- Closes one side of a cargo drone's hub, between two level plates, and holds the lower edge of its plastic cover.
- Datum: the lower plate's top face, on the line where the cover's inner face meets it.
- The cover leans 3° inward. Two M4 screws come through it from outside, 52 mm to each side of the middle and 32 mm up the slope.
- Two M4 screws come up through the lower plate, 14 mm inboard and 34 mm to each side.
- No hand or tool reaches the inside once it is in place.
- Room: 68 mm high; 62 mm to each side at the cover, narrowing to 50 mm at 24 mm inboard.
- It must slide straight outward for service.
- Load: the cover only, with vibration and rain.
- 360 a year.

The piece needs one face for the cover and one for the plate, so it is a sheet with a single bend: 5052-H32, 2 mm thick, laser-cut and folded round a 2 mm inside radius. This alloy takes so tight a bend well. I fold it to 87°, so the upright face lies flat against the leaning cover.

The face is 118 mm wide and 64 mm high, which stays below the upper plate. The foot points inward and is 24 mm deep. It tapers to 88 mm, following the room between the neighbours, so the wall draws straight out.

All four screws arrive from outside and need threads in the wall. In 2 mm of sheet an M4 thread has fewer than three turns, so 5.4 mm holes take pressed-in clinch nuts instead.

CAD program (build123d, mm):

```python
"""Side wall."""

import math
from build123d import *

WALL_T, WALL_BEND, WALL_HALF, WALL_HIGH, WALL_FOOT, WALL_FOOT_HALF = 2, 2, 59, 64, 24, 44
FOOT_NUTS = [(-14, -34), (-14, 34)]  # x and y from the datum line; inboard is -x
WALL_NUT_Y, WALL_NUT_UP, CLINCH_HOLE = 52, 32, 5.4
DRAFT = 3
DOWN = (Align.CENTER, Align.CENTER, Align.MAX)


def polar(radius, angle, across=0.0):
    c, s = math.cos(math.radians(angle)), math.sin(math.radians(angle))
    return radius * c - across * s, radius * s + across * c


def bore(d, depth):
    Cylinder(d / 2, depth, align=DOWN, mode=Mode.SUBTRACT)


def on_wall(y, up):
    """A place on a side wall's outer face, z pointing out; the wall leans as the cover does."""
    return Rot(0, -DRAFT, 0) * Pos(0, y, up) * Rot(0, 90, 0)


WALL_FLAT_FROM = (WALL_BEND + WALL_T) * math.tan(math.radians(90 + DRAFT) / 2)
nut_y = WALL_NUT_Y
opening = None

with BuildPart() as wall:
    with BuildSketch(Plane.XZ) as section:
        top = polar(WALL_HIGH, 90 + DRAFT)
        inner = polar(WALL_HIGH, 90 + DRAFT, WALL_T)
        heel = (-WALL_T * math.tan(math.radians(90 + DRAFT) / 2), WALL_T)
        Polygon((-WALL_FOOT, 0), (0, 0), top, inner, heel, (-WALL_FOOT, WALL_T), align=None)
        fillet(section.vertices().sort_by_distance((0, 0, 0))[0], WALL_BEND + WALL_T)
        fillet(section.vertices().sort_by_distance((*heel, 0))[0], WALL_BEND)
    extrude(amount=WALL_HALF, both=True)
    with BuildSketch():
        for side in (-1, 1):
            Polygon((-WALL_FLAT_FROM, side * WALL_HALF), (-WALL_FOOT, side * WALL_HALF), (-WALL_FOOT, side * WALL_FOOT_HALF), align=None)
        with Locations(*FOOT_NUTS):
            Circle(CLINCH_HOLE / 2)
    extrude(amount=WALL_T, dir=(0, 0, 1), mode=Mode.SUBTRACT)
    with Locations(on_wall(-nut_y, WALL_NUT_UP), on_wall(nut_y, WALL_NUT_UP)):
        bore(CLINCH_HOLE, WALL_T)
    if opening:
        with BuildSketch(Plane(on_wall(0, WALL_NUT_UP))):
            add(opening)
        extrude(amount=-WALL_T, mode=Mode.SUBTRACT)

result = wall.part
```
